A cart's switchgear should be wired on the bench and lowered in as one piece. From the cart's centre (x lengthwise, y across) the opening runs over x = ±275 and y = -187 to 668 mm. Six M6 spacers, 15 mm high, stand at (-235, -160), (235, -160), (-235, 175), (235, 400), (-235, 650) and (215, 620).

It carries about 11 kg: fuse 110 x 40, isolator 100 x 70, five contactors 100 x 60, precharge unit 100 x 50, distribution block 170 x 90, disconnect 90 x 60, converter 140 x 90, controller 170 x 120, two 410 mm rails with 90 mm deep units, and a 140 x 90 circuit board. Each unit has an M4 foot 6 mm beyond either end, the rails have holes 390 mm apart, and the board takes M3 spacers on 128 x 78. Indoors, filtered air, 20 a year.

The plate is 500 x 841 mm with 8 mm corners. That leaves 25 mm at each end for cables, 12 mm at one side and 2 mm at the other, so it still goes straight down through the opening.

I make it 4 mm thick so that the M4 threads sit in the plate itself. Nobody can hold a nut underneath, with 15 mm below it. It weighs 0.5 x 0.841 x 0.004 x 7850 = 13 kg, so with its units two people can lower it.

Fuse and isolator lie at the far side, at y = 630, the two rails next to them at 450 and 560, and the contactors and distribution block at the other end.

Galvanised sheet needs no paint in dry air. The laser cuts the outline; the holes are then drilled, and all but the six over the spacers are tapped.

The model, in CadQuery:

```python
"""Electrical plate."""

import cadquery as cq

PARTITION_Y = -190
SPACERS = [(-235, -160), (235, -160), (-235, 175), (235, 400), (-235, 650), (215, 620)]
TRAY_T = 4
DIN_ROWS, DIN_SCREWS = (450, 560), (-195, 195)
BOARD_AT = (140, 340)
BOARD_SCREWS = (64, 39)
# Width of each unit
UNITS = {
    "Main fuse": 110,
    "Isolator": 100,
    "Contactor": 100,
    "Precharge unit": 100,
    "Distribution block": 170,
    "Low voltage disconnect": 90,
    "Converter": 140,
    "Vehicle controller": 170,
}
ON_PLATE = [("Main fuse", -130, 630), ("Isolator", 20, 630), *[("Contactor", *at) for at in ((-30, 105), (120, 105), (140, -100), (-140, -100), (0, -100))],
            ("Precharge unit", -60, -5), ("Distribution block", 140, -5), ("Low voltage disconnect", -155, 105), ("Converter", 150, 225), ("Vehicle controller", -105, 270)]
CLEAR = {3: 3.4, 4: 4.5, 5: 5.5, 6: 6.6, 8: 9, 10: 11, 12: 13.5, 16: 17.5, 24: 26}
SIDES = (-1, 1)


def four(x, y, about=(0, 0)):
    return [(about[0] + i * x, about[1] + j * y) for i in SIDES for j in SIDES]


def feet(name, x=0, y=0):
    return [(x + side * (UNITS[name] / 2 + 6), y) for side in SIDES]


y0, y1 = PARTITION_Y + 15, 666

result = (
    cq.Workplane("XY")
    .center(0, (y0 + y1) / 2)
    .rect(500, y1 - y0)
    .extrude(TRAY_T)
    .edges("|Z")
    .fillet(8)
    .faces(">Z")
    .workplane(origin=(0, 0, TRAY_T))
    .pushPoints(SPACERS)
    .hole(CLEAR[6])
    .pushPoints([p for unit in ON_PLATE for p in feet(*unit)] + [(x, y) for x in DIN_SCREWS for y in DIN_ROWS])
    .hole(4)
    .pushPoints(four(*BOARD_SCREWS, BOARD_AT))
    .hole(3)
)
```
